A ring nut presses a tap's plastic mixing cartridge onto its seat, against 171 N of water force, and also carries the O-ring that grips a trim dome. Heights count from the cartridge's shoulder, which is 35 mm across: a 26 mm collar rises from it to 11 mm, the surrounding body has an M37 x 1.5 thread up to 6 mm, and the dome's skirt, with a 33.8 mm bore, reaches down to 6.3 mm. The O-ring is 31 x 1.5 mm; from 12 mm up, the dome's inside is a sphere of radius 17.9 mm centred at 6 mm. Tightening torque is 10 N m, the place is damp but hidden, and 50,000 nuts a year are needed.

10 N m on M37 gives about 1,350 N, well above the water's 171 N. On the ring between the 26.4 mm bore and the 35 mm chamfered edge this is 3.3 MPa, gentle enough for plastic.

The nut is turned from C360 brass tube, which cuts cleanly and resists damp. Bearing face and thread are cut in one chucking, so that the cartridge is pressed squarely. The flats are milled afterwards.

The thread is 6 mm long and ends where the body's does. Above it a 33.4 mm land fits inside the dome's skirt with 0.2 mm a side. Its groove, 31.4 mm at the bottom and 2 mm wide, squeezes the O-ring by about 19%.

The hexagon is 30 mm across flats and ends 13 mm up. There the dome is 32.9 mm wide inside, so the corners, which would measure 34.6 mm, are trimmed to 32 mm.

The part in FreeCAD (millimetres):

```python
"""Lock nut."""

import math

import FreeCAD as App
import Part
from FreeCAD import Vector

NUT_THREAD_D = 37
NUT_THREAD_L = 6
NUT_BORE_D, NUT_LAND_D, NUT_LAND_H = 26.4, 33.4, 3.5
NUT_HEAD_D, NUT_AF, NUT_HEAD_H, NUT_CHAMFER = 32, 30, 3.5, 1
NUT_GROOVE_D, NUT_GROOVE_Z = 31.4, 6.7  # for an O-ring 31 x 1.5
GROOVE_W = 2

land_top = NUT_THREAD_L + NUT_LAND_H
land = Part.makeCylinder(NUT_LAND_D / 2, land_top)
groove_base = Vector(0, 0, NUT_GROOVE_Z)
groove = Part.makeCylinder(NUT_THREAD_D / 2, GROOVE_W, groove_base).cut(
    Part.makeCylinder(NUT_GROOVE_D / 2, GROOVE_W, groove_base)
)

corner_r = NUT_AF / 2 / math.cos(math.radians(30))
hexagon = [
    Vector(
        corner_r * math.cos(math.radians(a)),
        corner_r * math.sin(math.radians(a)),
        land_top,
    )
    for a in range(0, 360, 60)
]
head = (  # for a 30 mm spanner
    Part.Face(Part.makePolygon(hexagon + hexagon[:1]))
    .extrude(Vector(0, 0, NUT_HEAD_H))
    .common(Part.makeCylinder(NUT_HEAD_D / 2, land_top + NUT_HEAD_H))
)

thread = Part.makeCylinder(NUT_THREAD_D / 2, NUT_THREAD_L)
rims = [e for e in thread.Edges if isinstance(e.Curve, Part.Circle)]
thread = thread.makeChamfer(NUT_CHAMFER, rims)
bore = Part.makeCylinder(NUT_BORE_D / 2, land_top + NUT_HEAD_H)

result = thread.fuse(land).cut(groove).fuse(head).cut(bore).removeSplitter()
Part.show(result)
```
